Behind the front of a kiosk, a 5 kg touch monitor must be held from its back and drawn rearward on to fixed seats. Datum: the middle of the monitor's back; x to the right, y into the kiosk, z up.
- Monitor: four M4 threads on a 100 mm square. Its plugs leave rearward at x = -120, 14 and 150, z = 20; the largest is 20 x 10 mm.
- Right support: an upright track whose face lies at x = 274, with its groove at y = 111. It takes M6 T-nuts, here at z = ±22.
- Left support: a separate adjustable angle, fixed to this part by two M4 screws at x = -252, z = ±25. The left track's face is at x = -274; stay 8 mm clear of it.
- The depth at which the monitor meets its seats varies by about 3 mm either way.
- Plugs must come out with the part in place.
- Yearly need: 100.

With its end angle, the part spans 548 mm between two tracks and carries 5 kg, so it needs depth more than thickness. I fold it from 2 mm 5052-H32 as a channel 130 mm high with 16 mm skirts, laser cut first. The height takes in the 100 mm screw pattern with 15 mm to spare above and below.

At the right, a lug 70 mm wide turns back along the track. Its two slots are 14 mm long for M6 screws and centred at y = 111. They let the bridge move 4 mm either way, so it can pull the monitor on to its seats before it is tightened.

Three windows, each 70 mm high, let the plugs through: 140 mm wide at x = ±145 and 70 mm wide in the middle. Webs of 40 mm remain between them, and the monitor's screws sit at the webs' ends.

The left end stops at x = -264, 10 mm short of the track, and has two holes for clinch nuts.

The part in CadQuery (millimetres):

```python
"""Screen bridge. Bolted to the main screen's back, which lies on y = 0, and by its lug to the right track."""

import cadquery as cq

SHEET, SHEET_R = 2, 2  # aluminium sheet and its bend radius
CLEAR = {2.5: 2.9, 3: 3.4, 4: 4.5, 5: 5.5, 6: 6.6, 8: 9}  # ISO 273, medium
CLINCH = {2.5: (4.2, 6.3, 1.5), 3: (4.2, 6.3, 1.5), 4: (5.4, 7.9, 2), 5: (6.4, 8.7, 2), 6: (8.7, 11, 4)}  # shank, body, height
WIDTH = 600
DEPTH = 360
RIM_LIP = 2
FRONT = -DEPTH / 2
WALL = WIDTH / 2 - SHEET
PANEL_BACK = FRONT + RIM_LIP + SHEET
SCREEN_SLAB = 14
MAIN_BOX = (440, 250, 24)
GASKET_SET = 2
VESA = 100  # VESA MIS-D, M4
BRIDGE_H, BRIDGE_SKIRT, BRIDGE_LUG, BRIDGE_SCREWS, BRIDGE_SLOT = 130, 16, 70, 44, 14  # carries the main screen from the tracks
BRIDGE_WINDOWS = ((-145, 140), (0, 70), (145, 140))  # middle and width; the screen's plugs pass through them
SCREEN_BACK = GASKET_SET + SCREEN_SLAB
TRACK_Y = -25
TRACK_H = 12
BRACKET_H = 12
END_GAP = 10
END_SCREW = 22
END_PITCH = 50
TRACK_FACE = WALL - BRACKET_H - TRACK_H
MEMBER_X = (END_GAP - TRACK_FACE, TRACK_FACE - SHEET - SHEET_R - 2)  # the ends of the bridge's channel
BRIDGE_REACH = TRACK_Y - PANEL_BACK - SCREEN_BACK - MAIN_BOX[2]


def folded(size, bends, inside):
    """A block with rounded bends, hollowed to sheet by a block of the inside's size."""
    corner = (False, False, True)
    hollow = cq.Workplane("XY").box(*inside, centered=corner).edges(bends).fillet(SHEET_R)
    return (
        cq.Workplane("XY")
        .box(*size, centered=corner)
        .edges(bends)
        .fillet(SHEET_R + SHEET)
        .cut(hollow.translate((0, SHEET, 0)))
    )


def bridge_slots(reach):
    """They let the bridge draw the screen on to its seats."""
    return (
        cq.Workplane("YZ")
        .center(reach, 0)
        .rarray(1, BRIDGE_SCREWS, 1, 2)
        .slot2D(BRIDGE_SLOT, CLEAR[6])
        .extrude(TRACK_FACE)
    )


length, lug_end = MEMBER_X[1] - MEMBER_X[0], BRIDGE_REACH + BRIDGE_SLOT
channel = folded(
    (length, BRIDGE_SKIRT, BRIDGE_H),
    "|X and <Y",
    (length, BRIDGE_SKIRT - SHEET, BRIDGE_H - 2 * SHEET),
).translate((MEMBER_X[0], 0, 0))
lug = folded(
    (TRACK_FACE, lug_end, BRIDGE_LUG),
    "|Z and >X and <Y",
    (TRACK_FACE - SHEET, lug_end - SHEET, BRIDGE_LUG),
)
bridge = channel.union(lug.edges("|X and >Y").fillet(6))

for x, width in BRIDGE_WINDOWS:
    window = cq.Workplane("XZ").center(x, 0).rect(width, BRIDGE_LUG).extrude(-SHEET)
    bridge = bridge.cut(window.edges("|Y").fillet(10))

vesa_holes = cq.Workplane("XZ").rarray(VESA, VESA, 2, 2).circle(CLEAR[4] / 2).extrude(-SHEET)
end_holes = (
    cq.Workplane("XZ")
    .center(END_SCREW - TRACK_FACE, 0)
    .rarray(1, END_PITCH, 1, 2)
    .circle(CLINCH[4][0] / 2)
    .extrude(-SHEET)
)
bridge = bridge.cut(vesa_holes).cut(end_holes).cut(bridge_slots(BRIDGE_REACH))

result = bridge
```
